A robot truck's computers need a floor above its drive bay. From the bay's rear wall and centreline (x, y in mm), it rests on two 12 mm side frames at y ±399, with M6 threads at x 48 and 218; tabs rise from the frames at x 258 to 298. A panel below takes M6 at x 311, y ±50. On it stand, at x 158, units with M4 screws at y -115 ±101.5 (1.9 kg), 105 ±71.5 (1.2 kg), -300 ±41.5 and 300 ±28.5. Two cameras (M5, 70 apart) sit at x 390, y ±235, and two lamps on M4 at x 314, y ±393 and x 390, y ±340. Cables rise at x 43, y -225, -40 and 130, through 46 mm grommets, and cooling air must pass. Doors close in at y ±405 and x 405. A 6 mm plate stands against the rear wall, out to y ±158. A handle recess, 140 wide at x 330, widens to 270 at the front. 300 a year.

Everything here is light but widely spread, so the floor is one flat plate from frame to frame, with no folds. I choose 4 mm S235. It takes nearly six turns of an M4 thread, so units screw straight in and no one reaches underneath for nuts. Over the 798 mm span, some 13 kg of plate and units bend it by about 2 mm, before the front panel helps.

The laser cuts the outline, 808 mm wide: notches round the frames' tabs, corners of radius 45 at the front, and a mouth that follows the handle recess. The M6 holes over the frames run out to the plate's edge as slots.

Three 46 mm holes take the cable grommets. Two slots of 160 × 20 mm, either side of the larger computers, let the air up past them. The plate is tapped and powder-coated.

CAD program (CadQuery, mm):

```python
"""Shelf. Here x is 282 more than in the brief, and the plate's underside lies at z = 1040."""

import math
import cadquery as cq

SIDES = (-1, 1)  # right, left
CLEAR = {3: 3.4, 4: 4.5, 5: 5.5, 6: 6.6, 8: 9, 10: 11, 12: 13.5}  # ISO 273, medium
WALL = 3
INNER, NOSE, CORNER_R = 405, 747, 45  # inside of the covers: half width, front, corner
DOOR_Z = (386, 1069)
LEAN = 5
RECESS_HALF = (240, 135)
RECESS_X = 612
LAMP_H = 52
CONSOLE_X = (288, 363)
SENSOR_PITCH = 70  # the pitch of the screws of sensors elsewhere on the truck is also that of the cameras here
BULK_TOP = 1040
FRAME_T = 12
FRAME_TAB = (540, 580, 1095)
WAY_D = 40
SHELF_WAYS = ((325, -225), (325, -40), (325, 130))
SHELF_T = 4
SHELF_TOP = BULK_TOP + SHELF_T
AIR_SLOT = (440, 237, 160, 20)


def both_v(points):
    return [*points, *[(x, -y) for x, y in reversed(points)]]


def front_at(z):
    """x of the body's leaning front."""
    return NOSE + WALL - (z - DOOR_Z[0]) * math.tan(math.radians(LEAN))


LAMP_X = front_at(SHELF_TOP + LAMP_H) - WALL - CORNER_R - 1
LAMP_HOLES = ((-43, 33), (33, -20))
LAMP_SCREWS = [(LAMP_X + x, s * (INNER - CORNER_R + y)) for s in SIDES for x, y in LAMP_HOLES]
CAMERAS = [(672, s * 235) for s in SIDES]
SHELF_UNITS = {
    "Navigation computer": (160, 190, 50, (440, -115)),
    "Vision computer": (130, 130, 50, (440, 105)),
    "Wireless router": (90, 70, 30, (440, -300)),
    "Buzzer": (44, 44, 30, (440, 300)),
}
FLANGE_W = 13
UNIT_SCREWS = [(x, y + s * (height + FLANGE_W) / 2) for _, height, _, (x, y) in SHELF_UNITS.values() for s in SIDES]
CAMERA_SCREWS = [(x, y + s * SENSOR_PITCH / 2) for x, y in CAMERAS for s in SIDES]
SHELF_SPOTS = (330, 500)
PANEL_SCREWS = [(RECESS_X - 19, s * 50) for s in SIDES]

front, edge, (x0, x1, _) = LAMP_X + CORNER_R, INNER - 1, FRAME_TAB
inside = INNER - FRAME_T - 2
profile = both_v([
    (CONSOLE_X[0] + 3, edge),
    (x0 - 2, edge),
    (x0 - 2, inside),
    (x1 + 2, inside),
    (x1 + 2, edge),
    (front, edge),
    (front, RECESS_HALF[1] + 6),
    (RECESS_X, RECESS_HALF[1] - 54),
])

shelf = (
    cq.Workplane("XY", origin=(0, 0, BULK_TOP))
    .polyline(profile)
    .close()
    .extrude(SHELF_T)
    .edges("|Z and >X")
    .edges(">Y or <Y")
    .fillet(CORNER_R)
)

shelf = (
    shelf.faces(">Z")
    .workplane(origin=(0, 0, SHELF_TOP))
    # screw slots, open to the side edges
    .pushPoints([(x, s * INNER) for s in SIDES for x in SHELF_SPOTS])
    .slot2D(FRAME_T + CLEAR[6], CLEAR[6], 90)
    .cutThruAll()
    .pushPoints(PANEL_SCREWS)
    .hole(CLEAR[6])
    .pushPoints(CAMERA_SCREWS)
    .hole(CLEAR[5])
    .pushPoints(UNIT_SCREWS + LAMP_SCREWS)
    .hole(4)
    .pushPoints(SHELF_WAYS)
    .hole(WAY_D + 6)
    .pushPoints([(AIR_SLOT[0], s * AIR_SLOT[1]) for s in SIDES])
    .slot2D(*AIR_SLOT[2:])
    .cutThruAll()
)

result = shelf
```
